This wall closes the back of a draw-out breaker's cradle and carries six live stubs: 690 V, 12 kV impulse, 14 mm of air, or solid insulation, between phases and to earth.

Datum: middle (x), cradle's underside (z), wall's rear face (forward).

- Stubs: x 0 and ±85, z 130 and 235. A 46 square boss passes through; a 55 x 62 collar bears 5 forward. Terminal flanges, 64 square, lie 1.6 behind.
- Sides 313 apart, floor at z 4, top free to 442. Tapping screws 4.8 come through each side 15 forward, at z 120, 210, 300 and 390. Steel beams back the wall at z 4 to 78 and above 290. The sides end 23 behind it.
- Rails: x 145 to 154, below z 90, reaching 6 forward. Under and beside them the floor's turned-up edges, with their nuts, take x 147 to the sides up to z 26, and end 5.5 forward.
- A flat screen lies 45.5 forward, over the contacts. Shutter guides screw on through it at x ±85, z 185 and 300.
- Shutter ears at x ±132, z 183 to 222, push back with 30 N each, 38.5 forward. Return springs at x ±127 need anchors near z 143.
- The breaker's ramps lift the shutter. Fully racked in, they reach into the wall at x ±134 to 139, z 170 to 210, up to 10.4 forward.

Racking pushes the stubs back with 1.3 kN altogether. Yearly: 3,000.

One moulding can insulate the stubs, locate them and carry the shutter's parts. I chose BMC, compression-moulded, because it insulates and keeps its shape beside warm copper.

Each stub has a 46.4 mm square window with a bevelled front edge that clears the root of its boss. Round it a shroud, about 6 to 7 mm thick, runs forward to the screen, covers the live contacts and supports the screen.

Behind the wall, 21 mm lie between neighbouring flanges. Ribs 7 thick and 23 high lengthen the path over their tops to 21 + 2 x 23 = 67 mm, and end level with the cradle's sides. Round their ends, which reach only 10.5 past the flanges, the path is about 2 x 17 = 34 mm. That is still ample: 690 V calls for 12.5 at pollution degree 3.

The rim is 25 deep, so screws from the sides find material. Solid, the slab would weigh 31.3 x 43.8 x 2.5 cm x 1.9 g/cm³ = 6.5 kg; pockets leave a 10 mm web with 5 mm ribs. The flat back passes the racking push to the beams.

Two tracks stand 0.1 mm behind the shutter's ears and take their thrust. Four posts hold its guides, and two blocks its spring pins. Only the side holes are drilled.

The model, in CadQuery:

```python
"""Rear wall. x and z are the brief's; y runs to the rear, and the wall's rear face lies at y = 320.

The points of the breaker's mechanism, from LEVER_PIVOT to TRIP_POST, serve only to find RETURN_SPAN, the length of the shutter's springs from pin to pin.
"""

import cadquery as cq
from math import acos, asin, atan2, cos, degrees, dist, radians, sin, sqrt, tan

SIDES = (-1, 1)


def polar(centre, r, angle):
    return (centre[0] + r * cos(radians(angle)), centre[1] + r * sin(radians(angle)))


def heading(p, q):
    return degrees(atan2(q[1] - p[1], q[0] - p[0]))


def swung(p, centre, angle):
    return polar(centre, dist(centre, p), heading(centre, p) + angle)


def shifted(p, du, dv):
    return (p[0] + du, p[1] + dv)


def meet(p, r, q, s, side):
    """The point r from p and s from q, left (1) or right (-1) of the line from p to q."""
    d = dist(p, q)
    return polar(p, r, heading(p, q) + side * degrees(acos((r * r + d * d - s * s) / (2 * r * d))))


def swing(centre, p, q):
    return (heading(centre, q) - heading(centre, p) + 180) % 360 - 180


def span(middle, size):
    return (middle - size / 2, middle + size / 2)


def wide(size):
    return span(0, size)


def both(x):
    return (-x, x)


def grown(ends, by):
    return (ends[0] - by, ends[1] + by)


def sided(side, ends):
    return tuple(sorted(side * e for e in ends))


def grid(us, vs):
    return [(u, v) for u in us for v in vs]


DRAFT = 0.5
RIB_T = 5  # in the thermoset mouldings
POLE_PITCH = 85
POLES = (-POLE_PITCH, 0, POLE_PITCH)
LOWER_Z, UPPER_Z = 130, 235
STABS = grid(POLES, (LOWER_Z, UPPER_Z))
SHEET = 3
CRADLE_IN = 156.5
CRADLE_OUT = CRADLE_IN + SHEET
WALL_Y, WALL_WEB, WALL_RIM, HOOD_TOP = (315, 320), 310, 295, 442
CRADLE_REAR = 343
WALL_SCREWS = grid((305,), (120, 210, 300, 390))
PAD_R = 4
ROOT_R = 2
STUB_BOSS = 46
STUB_COLLAR = (55, 62)
SCREEN_Y = (272.5, 274.5)
SHUTTER_LIFT = 25
SHUTTER_GUIDES = grid(wide(2 * POLE_PITCH), (185, 300))
SHUTTER_ROLLER = (276.5, 190)
SHUTTER_SPRING_X = 127
ANCHOR_BLOCK = (118, 134)
EAR_H = 14
EAR_BACK = SHUTTER_ROLLER[0] + 5
TRACK_X = (129.5, 133.5)
LEVER_PIVOT = (30, 158)
POLE_SHAFT = (110, 238)
CRANK_R = 30
POLE_SWING = 45
CRANK_OPEN = polar(POLE_SHAFT, CRANK_R, -90)
CRANK_CLOSED = swung(CRANK_OPEN, POLE_SHAFT, POLE_SWING)
TRIP_PIVOT, TRIP_RIM, HANGER_LATCHED = (72, 238), 28, (61, 194)
SHORT_LINK = 30
LONG_LINK = 44.5
KNEE_R = 7
KNEE_RUN = 4
KNEE_CLOSED = meet(HANGER_LATCHED, SHORT_LINK, CRANK_CLOSED, LONG_LINK, 1)
LEVER_EDGE = heading(LEVER_PIVOT, KNEE_CLOSED) - degrees(asin((KNEE_R + KNEE_RUN) / dist(LEVER_PIVOT, KNEE_CLOSED)))
_flat = swung(CRANK_OPEN, LEVER_PIVOT, -LEVER_EDGE)
KNEE = swung((_flat[0] - sqrt(LONG_LINK ** 2 - (_flat[1] - LEVER_PIVOT[1] - KNEE_R) ** 2), LEVER_PIVOT[1] + KNEE_R), LEVER_PIVOT, LEVER_EDGE)
HANGER = meet(TRIP_PIVOT, dist(TRIP_PIVOT, HANGER_LATCHED), KNEE, SHORT_LINK, -1)
TRIP_RESET = swing(TRIP_PIVOT, HANGER, HANGER_LATCHED)
PAWL_PIVOT, TOOTH_R, NOTCH_AT = (31, 222), 3, 160
TOOTH = polar(TRIP_PIVOT, TRIP_RIM - 1, NOTCH_AT)
PAWL_LIFT = swing(PAWL_PIVOT, TOOTH, meet(PAWL_PIVOT, dist(PAWL_PIVOT, TOOTH), TRIP_PIVOT, TRIP_RIM + TOOTH_R, 1))
POST_D = 3
OPENING_POST_LATCHED, TRIP_POST_LATCHED = (41, 256), polar(TRIP_PIVOT, 16, 73)
OPENING_POST, TRIP_POST = swung(OPENING_POST_LATCHED, PAWL_PIVOT, PAWL_LIFT), swung(TRIP_POST_LATCHED, TRIP_PIVOT, -TRIP_RESET)
RETURN_SPAN = dist(OPENING_POST, TRIP_POST)
SHUTTER_ANCHOR = shifted(SHUTTER_ROLLER, 0, -RETURN_SPAN)
SNUG = 0.02
POST_HOLE = POST_D - SNUG


def block(u, v, ends, draft=0, r=0):
    """A block over the x range u and the z range v, along y; draft narrows it toward the second end."""
    w, h = u[1] - u[0], v[1] - v[0]
    inset = abs(ends[1] - ends[0]) * tan(radians(draft))

    def outline(by):
        sketch = cq.Sketch().rect(w - 2 * by, h - 2 * by)
        return sketch.vertices().fillet(r - by) if r else sketch

    return (
        cq.Workplane("XZ", origin=(sum(u) / 2, ends[0], sum(v) / 2))
        .placeSketch(outline(0), outline(inset).moved(cq.Location(cq.Vector(0, 0, ends[0] - ends[1]))))
        .loft(ruled=True)
    )


def pads(places, w, h, ends, draft=0, r=0):
    return cq.Workplane("XY").newObject([block(span(x, w), span(z, h), ends, draft, r).val() for x, z in places])


def cells(ends, count):
    """Equal pockets with a rib between each two."""
    pitch = (ends[1] - ends[0] + RIB_T) / count
    return [(ends[0] + k * pitch, ends[0] + (k + 1) * pitch - RIB_T) for k in range(count)]


front, rear = WALL_Y
wall = block(both(CRADLE_IN), (4, HOOD_TOP), (rear, WALL_RIM), DRAFT)
for side in SIDES:
    wall = wall.cut(block(sided(side, (143, CRADLE_OUT + 3)), (-3, 100), (WALL_RIM, front), 1, 3))  # room for the rails
wall = wall.cut(block(wide(286), (106, 282), (WALL_RIM, WALL_WEB), 1, 3))
wall = wall.cut(block(wide(274), (84, 120), (WALL_RIM, WALL_WEB), 1, 3))
for z, rim in (((11, 78), 137), ((288, 358), 143), ((364, HOOD_TOP - 8), 143)):
    cores = [
        block(x, half, (WALL_RIM, WALL_WEB), 1, 3).faces(">Y").edges().fillet(2).val()
        for x, half in grid(cells(both(rim), 6), cells(z, 2))
    ]
    wall = wall.cut(cq.Workplane("XY").newObject(cores))
wall = wall.union(pads(grid(wide(POLE_PITCH), ((LOWER_Z + UPPER_Z) / 2,)), 7, 190, (rear, CRADLE_REAR), 1, 3))  # barriers between the terminals
wall = wall.union(pads(STABS, 71, 78, (front, SCREEN_Y[1]), 1, 6))
wall = wall.cut(pads(STABS, STUB_COLLAR[0] + 3, STUB_COLLAR[1] + 3, (SCREEN_Y[1], front), 1, 2))
wall = wall.union(
    cq.Workplane("XZ", origin=(0, front, 0))
    .pushPoints(SHUTTER_GUIDES)
    .circle(13 / 2)
    .extrude(front - SCREEN_Y[1], taper=1)
)
for side in SIDES:
    wall = wall.union(block(sided(side, ANCHOR_BLOCK), span(SHUTTER_ANCHOR[1], 10), (SCREEN_Y[0] + 0.5, front), -1))
    wall = wall.cut(pads([(side * SHUTTER_SPRING_X, SHUTTER_ANCHOR[1])], 6.4, 14, (SCREEN_Y[0] + 0.5, SHUTTER_ANCHOR[0] + 5), 1))
    track = span(SHUTTER_ROLLER[1] + SHUTTER_LIFT / 2, EAR_H + SHUTTER_LIFT + 2)
    wall = wall.union(block(sided(side, TRACK_X), track, (EAR_BACK + 0.1, front), -1))  # the shutter's ear slides on it, under the ramp's thrust
wall = wall.cut(pads(STABS, STUB_BOSS + 0.4, STUB_BOSS + 0.4, WALL_Y, 1, PAD_R))
wall = wall.cut(pads(STABS, STUB_BOSS + 2 * ROOT_R, STUB_BOSS + 2 * ROOT_R, (front, front + ROOT_R), 45, PAD_R + ROOT_R))
wall = wall.cut(
    cq.Workplane("XZ", origin=(0, SCREEN_Y[1], 0)).pushPoints(SHUTTER_GUIDES).circle(3.4 / 2).extrude(-11)
)
for side in SIDES:
    for places, d, ends in (
        (WALL_SCREWS, 3.8, (142, CRADLE_IN)),
        ([SHUTTER_ANCHOR], POST_HOLE, grown(ANCHOR_BLOCK, 1)),
    ):
        wall = wall.cut(
            cq.Workplane("YZ", origin=(side * ends[0], 0, 0))
            .pushPoints(places)
            .circle(d / 2)
            .extrude(side * (ends[1] - ends[0]))
        )

result = wall
```
